Design the gear on the shaft of a small brushed motor that drives a servo's gear train at up to 15,000 rpm and 18 mN m. The shaft is 2 mm with its end knurled to 2.03 mm; measured from the motor's face, the mating brass wheel lies between 4.8 and 6.3 mm, and a ceiling at 7.0 closes the space. That wheel has 73 teeth of module 0.3 at 20°, with a profile shift of -0.3, and its axis is 13.2 mm away. The motor is fitted with its gear already on, through a 6.3 mm hole. Yearly need: 30,000.

The centre distance settles the tooth count: 2 x 13.2 / 0.3 - 73 = 15. Fifteen teeth at 20° would be slightly undercut, so I shift the profile by +0.3, which also balances the wheel's -0.3 and keeps the distance. The tips come to 5.28 mm and pass the 6.3 mm hole with half a millimetre all round.

The tooth force is only 18 / 2.25 = 8 N. Brass carries that, and it turns and hobs quickly from bar.

The gear is 2.5 mm long against a wheel of 1.5. The extra millimetre covers errors in pressing depth and gives the knurl more to grip. The bore is a plain 2 mm with a small lead-in at the end that meets the shaft. Nearly 1 mm of brass remains between bore and tooth root, so the press won't split it.

The part in build123d (millimetres):

```python
"""Motor pinion. z = 0 is its end towards the motor, 4.1 mm from the motor's face."""

from collections import namedtuple
from math import acos, cos, radians, sin, tan
from build123d import *

LEAD_IN = 0.3
EDGE_BREAK = 0.15
Gear = namedtuple("Gear", "module teeth shift face backlash pressure_angle", defaults=(0.04, 20))  # backlash: each gear's share
MOTOR_PINION = Gear(0.3, 15, 0.3, 2.5)
MOTOR_SHAFT_D = 2


def level(z):
    return Plane.XY.offset(z)


def discs(z, d, *places):
    with BuildSketch(level(z)) as plan:
        with Locations(*places or [(0, 0)]):
            Circle(d / 2)
    return plan.sketch


def section(*points):
    """Half the section of a round piece, from (diameter, z) corners."""
    with BuildSketch(Plane.XZ) as half:
        Polygon(*[(d / 2, z) for d, z in points], align=None)
    return half.sketch


def tip_d(gear):
    return gear.module * (gear.teeth + 2 + 2 * gear.shift)


def root_d(gear):
    return tip_d(gear) - 4.5 * gear.module


def flank(gear, d, tooth, side):
    """The point at diameter d on one involute flank; tooth 0 points along +x."""
    alpha, pitch_d = radians(gear.pressure_angle), gear.module * gear.teeth
    thickness = gear.module * (radians(90) + 2 * gear.shift * tan(alpha)) - gear.backlash
    roll = acos(min(pitch_d * cos(alpha) / d, 1))
    angle = radians(360 * tooth / gear.teeth) + side * (thickness / pitch_d + tan(alpha) - alpha - tan(roll) + roll)
    return d / 2 * cos(angle), d / 2 * sin(angle)


def teeth(gear, z=0):
    root, tip = root_d(gear), tip_d(gear)
    with BuildLine() as tooth:
        for side in (-1, 1):
            ThreePointArc(*[flank(gear, d, 0, side) for d in (root, (root + tip) / 2, tip)])
        RadiusArc(flank(gear, tip, 0, -1), flank(gear, tip, 0, 1), -tip / 2)
        RadiusArc(flank(gear, root, 0, 1), flank(gear, root, 1, -1), -root / 2)
    with BuildSketch(level(z)) as plan:
        make_face([edge.rotate(Axis.Z, 360 * k / gear.teeth) for k in range(gear.teeth) for edge in tooth.edges()])
    return plan.sketch


def mouth(d, z, way, size=LEAD_IN):
    """The section of a lead-in at a bore's mouth; way is +1 where the bore runs up from z."""
    return section((0, z), (d + 2 * size, z), (d, z + way * size), (0, z + way * size))


with BuildPart() as pinion:
    extrude(teeth(MOTOR_PINION), MOTOR_PINION.face)
    extrude(discs(0, MOTOR_SHAFT_D), MOTOR_PINION.face, mode=Mode.SUBTRACT)
    revolve(mouth(MOTOR_SHAFT_D, 0, 1, EDGE_BREAK), Axis.Z, mode=Mode.SUBTRACT)

result = pinion.part
```
